Each half of a pool cleaner's brush turns on its own shaft at 104 rpm with 0.2 N m, in chlorinated water. From the cleaner's middle outward, the shaft first runs in a plastic support with a 5.25 mm bore that ends at x 5.7; the other half's shaft comes into the same bore from the far side. Two plastic drums follow, from x 6 to 128, both with flatted bores for an 8 mm shaft. Last comes the pinion that drives it, with a bore for an 8 mm shaft with a flat from x 116.5 to 130.5. The pinion's own journal runs in a bush at about x 140, and an M3 screw holds the pinion on endwise. The floor presses on the brush with 10 N at most. Make 40,000 a year.

Stainless 316 bar resists the chlorine, and the shape needs only sawing, turning, one milled flat and one tapped hole.

The shaft is 8 mm across, with a flat 3 mm from the axis along its whole thick part. That one flat turns both drums and the pinion, so no keys or pins are needed.

The inner end is turned to 5 mm from x 0.5 to 6, which gives 0.25 mm of play in the support. The shoulder there stops the shaft endwise against the support after 0.3 mm, so the two shafts, drawn 1 mm apart in the middle, always keep at least 0.4 mm between them. At x 130.5 an M3 thread, 10 mm deep, takes the pinion's screw.

With 10 N at mid-span over 137 mm, the bending moment is 343 N mm. Even a plain 7 mm round, which fits inside the flatted section, would see only 10 MPa and sag 0.02 mm, so the bores of the drums and the pinion set the size, not strength or stiffness.

The model, in CadQuery:

```python
"""Brush shaft. z = 0 at the robot's middle. The M3 thread is at the outer end."""

import cadquery as cq

SHAFT_D = 8
SHAFT_FLAT = 3
SHAFT_END_X = 130.5
BRUSH_X = 6
JOURNAL_D = 5


def turned(*outline):
    """A (radius, height) outline, revolved about z."""
    return cq.Workplane("XZ").polyline(outline).close().revolve(360, (0, 0), (0, 1))


shaft = turned(
    (0, 0.5),
    (JOURNAL_D / 2 - 0.4, 0.5),
    (JOURNAL_D / 2, 0.9),
    (JOURNAL_D / 2, BRUSH_X),
    (SHAFT_D / 2, BRUSH_X),
    (SHAFT_D / 2, SHAFT_END_X - 0.5),
    (SHAFT_D / 2 - 0.5, SHAFT_END_X),
    (0, SHAFT_END_X),
)

flat = (
    cq.Workplane("XY", origin=(SHAFT_FLAT, 0, BRUSH_X - 1))
    .box(6 - SHAFT_FLAT, 10, SHAFT_END_X - BRUSH_X + 2, centered=(False, True, False))
)

thread = turned(
    (0, SHAFT_END_X),
    (1.5, SHAFT_END_X),
    (1.5, SHAFT_END_X - 10),
    (1.25, SHAFT_END_X - 10),
    (1.25, SHAFT_END_X - 13),
    (0, SHAFT_END_X - 13.75),
)

result = shaft.cut(flat).cut(thread)
```
